An air cylinder's end cap is screwed to its barrel at four corners, and the user mounts the cylinder on those same four axes. One piece has to do both jobs.

Depths from the cap's outer face:
- The cap has a 7.3 mm hole 14.8 mm deep, then a 4.5 mm hole to 20 mm.
- The barrel behind it is tapped M4, 12 mm deep.
- The user's M4 screw enters from the outer face and pulls with up to 4 kN. Air pressure adds 93 N on average.
- Nothing may stand out of the outer face.
- It is tightened from outside with an ordinary key, before the user's screw goes in.
- Damp workshop air.
- 8,000 a year.

The mounting pull runs straight through this screw into the barrel, so strength settles the material: 420 stainless, turned from bar and hardened to 32 HRC. On the M4 thread's stress area, 4,000 N / 8.8 mm² = 455 MPa, against a yield of about 740 MPa.

The head is a 7 mm sleeve, 14.5 mm long, that ends 0.3 mm below the cap's face. The 15 mm shank reaches 9.8 mm into the barrel. Its first 3 mm are plain, with a 0.2 mm fillet under the head where the stress gathers.

The head is tapped M4 to 9.5 mm. A hexagon for a 4 mm key is broached 2.8 mm deep over the same hole. At 4.02 mm across flats it is just wider than the thread, so the user's screw passes through it and still finds 6.7 mm of thread behind.

CAD program (CadQuery, mm):

```python
"""Cap screw. Holds the cap, and offers the mounting thread in its head; z = 0 is under the head."""

import math
import cadquery as cq

LEAD = 0.3  # lead-in of holes and threads, and broken edges
DRILL_POINT = 140
M_MAIN = 4
PITCH = {2.5: 0.45, 3: 0.5, 4: 0.7}
MAIN_CORE = M_MAIN - PITCH[M_MAIN]
SLEEVE_D = 7
SLEEVE_LEAD = 0.4
SLEEVE, SLEEVE_SHANK, SLEEVE_TIP = 14.5, 15, 0.5
SLEEVE_R = 0.2
SLEEVE_THREAD, SLEEVE_DRILL, SLEEVE_KEY, SLEEVE_SOCKET = 9.5, 11.5, 4.02, 2.8  # takes a 4 mm hexagon key


def point_of(d):
    """How far a drill's point runs ahead of its full diameter."""
    return d / 2 / math.tan(math.radians(DRILL_POINT / 2))


def hole(*steps, lead=LEAD):
    """The room of a stepped hole down -z; each step is (diameter, depth)."""
    points, top = [(0, 0), (steps[0][0] / 2 + lead, 0)], lead
    for d, depth in steps:
        points += [(d / 2, -top), (d / 2, -depth)]
        top = depth
    points.append((0, -top - point_of(steps[-1][0])))
    return cq.Workplane("XZ").polyline(points).close().revolve(360, (0, 0), (0, 1))


r, head = M_MAIN / 2, SLEEVE_D / 2
profile = [(0, -SLEEVE_SHANK), (r - SLEEVE_TIP, -SLEEVE_SHANK), (r, SLEEVE_TIP - SLEEVE_SHANK), (r, 0), (head, 0), (head, SLEEVE - LEAD), (head - LEAD, SLEEVE), (0, SLEEVE)]
neck = r + SLEEVE_R
socket = (
    cq.Workplane("XY", origin=(0, 0, SLEEVE))
    .polygon(6, SLEEVE_KEY / math.cos(math.radians(30)))
    .extrude(-SLEEVE_SOCKET)
)
screw = (
    cq.Workplane("XZ")
    .polyline(profile)
    .close()
    .revolve(360, (0, 0), (0, 1))
    .edges(cq.selectors.BoxSelector((-neck, -neck, -SLEEVE_R), (neck, neck, SLEEVE_R), boundingbox=True))
    .fillet(SLEEVE_R)
    .cut(hole((M_MAIN, SLEEVE_THREAD), (MAIN_CORE, SLEEVE_DRILL), lead=SLEEVE_LEAD).translate((0, 0, SLEEVE)))
    .cut(socket)
)

result = screw
```
